A cable drag chain loops up from a robot's arm to the carriage that runs along it. This part holds the chain's moving end, and a block of air valves beside it.

Datum: carriage plate's top z = 0; arm's centre line y = 0; the chain's screws at x = 0.

- Chain end: 75 mm wide, seated at z = 172 mm, two M6 screws at y = −153.5 and −183.5.
- Carriage plate: edge at y = −130; M6 threads at y = −100, x = −25 and +30.
- Valve block: on the side toward the arm's middle, M5 threads at z = 111 mm, x = −17.5 and +22.5.
- Load: about 60 N from chain and leads when the carriage starts at full force.

The chain's screws must go in from above, with no room to hold a nut beneath. 120 a year.

The chain sits outboard of the carriage plate and above it, and the screws that hold the post down must be inboard. That is a Z: a foot on the plate, an upright at its edge, and a top leg reaching outward to y = −208. One laser-cut strip of S235, 77 mm wide, with two bends gives all three.

The load hardly matters. 60 N along the arm bends the 77 mm wide upright at under 2 MPa and twists it at about 3 MPa. The 6 mm thickness comes from the chain's screws: with no nut possible, the top leg is tapped, and 6 mm gives M6 one diameter of thread.

The valve block screws flat to the upright through two clearance holes, so it needs no bracket of its own. The foot has two clearance holes for M6.

The part in CadQuery (millimetres):

```python
"""Chain post.

The Z is drawn in x and y, and the strip's width runs along z from 0. Against the brief's datum,
x here is its y, y here is its z (height above the carriage plate), and z here is its x + 36: the chain's screws are at z = 36.
"""

import cadquery as cq


def pair(half, middle=0.0):
    return middle - half, middle + half


CLEAR = {4: 4.5, 5: 5.5, 6: 6.6, 8: 9, 10: 11, 12: 13.5, 16: 17.5}
FACING = 3  # milled off the pads under the arm's rails after welding
GUIDE_HEIGHT = 30
ARM_Z = 1397
ARM_GAUGE = 100
TUBE_W = 50
TUBE_H = 100
PAD_T = 8
ARM_HALF = ARM_GAUGE + TUBE_W / 2
ARM_TOP = ARM_Z + TUBE_H / 2 + PAD_T - FACING
TRAY_W = 87
TRAY_Y = -ARM_HALF - TRAY_W / 2
CARRIAGE_Z = ARM_TOP + GUIDE_HEIGHT
CARRIAGE_T = 12
CARRIAGE_TOP = CARRIAGE_Z + CARRIAGE_T
POST_X, POST_Y, POST_H = 129, -127.5, 172
POST_T, POST_R, POST_LENGTH = 6, 6, 77
FOOT_END, TOP_END = -86, -208
VALVES_Z = 1605
TRACK_FINISH = 125  # from the wrist, along the arm
END_SCREW = 40
END_SCREWS = pair(15)

web_left, web_right = pair(POST_T / 2, POST_Y)
outer_r = POST_R + POST_T

# A sheet with square bends, along z from 0.
post = (
    cq.Workplane("XY")
    .moveTo(FOOT_END, 0)
    .lineTo(web_left + outer_r, 0)
    .tangentArcPoint((web_left, outer_r), relative=False)
    .lineTo(web_left, POST_H - outer_r)
    .tangentArcPoint((web_left - POST_R, POST_H - POST_T), relative=False)
    .lineTo(TOP_END, POST_H - POST_T)
    .lineTo(TOP_END, POST_H)
    .lineTo(web_right - outer_r, POST_H)
    .tangentArcPoint((web_right, POST_H - outer_r), relative=False)
    .lineTo(web_right, outer_r)
    .tangentArcPoint((web_right + POST_R, POST_T), relative=False)
    .lineTo(FOOT_END, POST_T)
    .close()
    .extrude(POST_LENGTH)
)

foot_holes = (
    cq.Workplane("XZ", origin=(0, POST_T, 0))
    .pushPoints([(-100, z) for z in pair(27.5, POST_LENGTH / 2)])
    .circle(CLEAR[6] / 2)
    .extrude(POST_T)
)

valve_holes = (
    cq.Workplane("YZ", origin=(web_left, 0, 0))
    .pushPoints([(VALVES_Z - CARRIAGE_TOP, z) for z in pair(20, POST_LENGTH / 2)])
    .circle(CLEAR[5] / 2)
    .extrude(POST_T)
)

# M6 threads for the chain's end
chain_holes = (
    cq.Workplane("XZ", origin=(0, POST_H, 0))
    .pushPoints([(TRAY_Y + y, TRACK_FINISH + END_SCREW - POST_X) for y in END_SCREWS])
    .circle(6 / 2)
    .extrude(POST_T)
)

result = post.cut(foot_holes).cut(valve_holes).cut(chain_holes)
```
